Operators lift a plate rack out of its machine by one folding handle. Full, the rack weighs 64 N.

The handle pivots on the rack's upper band. From the band's mid-height and the rack's centre: the band's top is at z 20. It has a recess on each side, with faces at x ±70, from y -22.5 to 22.5, open at the top; its upright corners at these faces are rounded by 3.2 mm. A shoulder screw, 4 mm in diameter and 3 mm long under its head, points inwards from each face at y -2, z 10. The rack's side sheets rise inside the band, out to x ±65.4, up to z 37.

Folded, the handle lies on the band and stays below the sheets' top, so that plates can be loaded from above. Raised, it should stay up by itself and leave room for a hand. Wiped with ethanol; 360 a year.

A U of 2.5 mm stainless sheet passes round the back of the rack. Laser cutting and two bends make it. It is 139.6 mm wide, so its arms run 0.2 mm inside the recess faces and 1.9 mm outside the side sheets.

The arms and bar are 13 mm high and lie from z 20 to 33, below the sheets' top. At the front each arm slopes down into the recess, to a 4.3 mm hole for the shoulder screw.

Raised by 81 degrees, the arm's shoulder meets the rounded front corner of the recess. The centre of mass has then passed over the pivot, so the handle stays up. The bar stands about 50 mm above the band and 33 mm above the sheets' top, which a full stack may reach: enough for fingers.

The pull bends the bar through its thin side. With all 64 N at mid-span and the corners taken as free, 64 x 137 / 4 = 2,190 N mm on 13.5 mm³ gives 162 MPa, below the yield of 304. The inner bend radius is 5 mm, and the surface is polished.

The model, in FreeCAD:

```python
"""Handle. It lies on the upper band, about whose middle it is drawn."""

import math

import FreeCAD as App
import Part
from FreeCAD import Vector

BAND_H = 40
RELIEF_X = 70
HANDLE_T = 2.5
HANDLE_H = 13
HANDLE_Y = 57
HANDLE_BEND = 5
PIVOT_Y = -2
PIVOT_Z = 10
HANDLE_X = RELIEF_X - 0.2
RIGHT = Vector(1, 0, 0)
YZ = App.Rotation(Vector(1, 1, 1), 120)  # x along y, y along z


def mirrored(*half):
    return [*half, *[(-x, *rest) for x, *rest in reversed(half) if x]]


def polygon(corners):
    """An outline; a third number rounds that corner."""
    points = [Vector(c[0], c[1], 0) for c in corners]
    bends = []
    for i, (corner, p) in enumerate(zip(corners, points)):
        if len(corner) == 2:
            bends.append([p])
            continue
        r = corner[2]
        back = (points[i - 1] - p).normalize()
        ahead = (points[(i + 1) % len(points)] - p).normalize()
        half = back.getAngle(ahead) / 2
        reach = r / math.tan(half)
        middle = p + (back + ahead).normalize() * (r / math.sin(half) - r)
        bends.append([p + back * reach, middle, p + ahead * reach])

    edges = []
    for i, bend in enumerate(bends):
        edges.append(Part.LineSegment(bends[i - 1][-1], bend[0]).toShape())
        if len(bend) == 3:
            edges.append(Part.Arc(*bend).toShape())
    return Part.Face(Part.Wire(edges))


x, low = HANDLE_X, BAND_H / 2
y, high = HANDLE_Y + HANDLE_T, low + HANDLE_H

bow = polygon(
    mirrored((x, -20), (x, y, HANDLE_BEND + HANDLE_T))
    + mirrored((HANDLE_T - x, -20), (HANDLE_T - x, HANDLE_Y, HANDLE_BEND))
).extrude(Vector(0, 0, high))

side = polygon([
    (y + 1, high),
    (PIVOT_Y + 9, high, 6),
    (PIVOT_Y - 11, PIVOT_Z - 6, 5),
    (PIVOT_Y + 4, PIVOT_Z - 6, 5),
    (PIVOT_Y + 12, low, 3),
    (y + 1, low),
]).extrude(Vector(0, 0, 2 * x))
side.Placement = App.Placement(Vector(-x, 0, 0), YZ)

pivot = Part.makeCylinder(4.3 / 2, 2 * x, Vector(-x, PIVOT_Y, PIVOT_Z), RIGHT)

result = bow.common(side).cut(pivot)
Part.show(result)
```
